- Joins a mower's blade disc to its motor shaft.
- Datum: the shaft's shoulder; distances run down the axis.
- Shaft: 8 mm, with a flat 3.5 mm from the axis; 10 mm shoulder at 0; tip at 12.8 mm, with an M4 hole in its end.
- Disc: plastic, 2.6 mm thick, upper face at 11.5 mm, centre hole 14.16 mm. Three 4.4 mm holes on a 23 mm circle, the first 60° from the flat.
- A fixed plate with a 19 mm hole surrounds the shaft down to 0.3 mm.
- Duty: 2,800 rpm, 0.13 N m peak. If a blade is lost, the disc pulls sideways with 14 N.
- The disc must come off from below without disturbing the shaft joint.
- Wet clippings. 40,000 a year.

The torque is small; true running is what matters at 2,800 rpm. The hub is turned from 6061 bar, with the pilot, disc seat and bore cut in one chucking so they share an axis. The bore is 8.04 mm on the 8 mm shaft. A broached D takes the torque and leaves no set screw to unbalance it. Its flat lies 3.52 mm from the axis, inside the 8.04 mm round, so the hole is first bored to only 7 mm; a rotary broach then cuts round and flat together, before the hub leaves the chuck.

The hub is 13.5 mm long, 0.7 mm more than the shaft. An axial screw and washer therefore press on the hub, not on the shaft's tip, and clamp it against the shoulder.

A 14 mm pilot, 2 mm high, centres the disc. The 32 mm flange backs it up and is 7 mm thick, enough thread for three M4 screws driven from below. The disc comes off with these while the hub stays on the shaft. Above the flange the boss narrows to 16 mm and clears the fixed plate by 1.5 mm.

The part in CadQuery (millimetres):

```python
"""Disc hub. Z points up the axis; the shaft's shoulder, from which the brief measures down, lies at z = 60 (HUB_TOP)."""

import math
import cadquery as cq

HUB_PCD = 23

DISC_TOP = 48.5
HUB_TOP = 60
HUB_D, HUB_FLANGE, HUB_BOSS_D, HUB_PILOT, HUB_BORE, HUB_CHAMFER = 32, 7, 16, (14, 2), 8.04, 0.4
SHAFT_FLAT = 3.5
HUB_FLAT = SHAFT_FLAT + (HUB_BORE - 8) / 2

z, (pilot_d, pilot_h) = DISC_TOP, HUB_PILOT

# flange, boss and pilot
part = (
    cq.Workplane("XY", origin=(0, 0, z))
    .circle(HUB_D / 2)
    .extrude(HUB_FLANGE)
    .edges("%CIRCLE")
    .chamfer(HUB_CHAMFER)
    .faces(">Z")
    .workplane()
    .polarArray(HUB_PCD / 2, 60, 360, 3)
    .hole(4, HUB_FLANGE)  # M4
    .faces(">Z")
    .workplane()
    .circle(HUB_BOSS_D / 2)
    .extrude(HUB_TOP - z - HUB_FLANGE)
    .faces(">Z")
    .edges()
    .chamfer(HUB_CHAMFER)
    .faces("<Z")
    .workplane()
    .circle(pilot_d / 2)
    .extrude(pilot_h)
    .faces("<Z")
    .edges()
    .chamfer(HUB_CHAMFER)
)

# the D of the motor's shaft
flat_y = math.sqrt((HUB_BORE / 2) ** 2 - HUB_FLAT**2)
bore = (
    cq.Workplane("XY", origin=(0, 0, z - pilot_h))
    .moveTo(HUB_FLAT, flat_y)
    .threePointArc((-HUB_BORE / 2, 0), (HUB_FLAT, -flat_y))
    .close()
    .extrude(HUB_TOP - z + pilot_h)
)

# the bore's lead-in, a 45 degree cone
lead_r = HUB_BORE / 2 + HUB_CHAMFER
lead_in = (
    cq.Workplane("XZ")
    .polyline([(0, HUB_TOP), (lead_r, HUB_TOP), (0, HUB_TOP - lead_r)])
    .close()
    .revolve(360, (0, 0, 0), (0, 1, 0))
)

result = part.cut(bore).cut(lead_in)
```
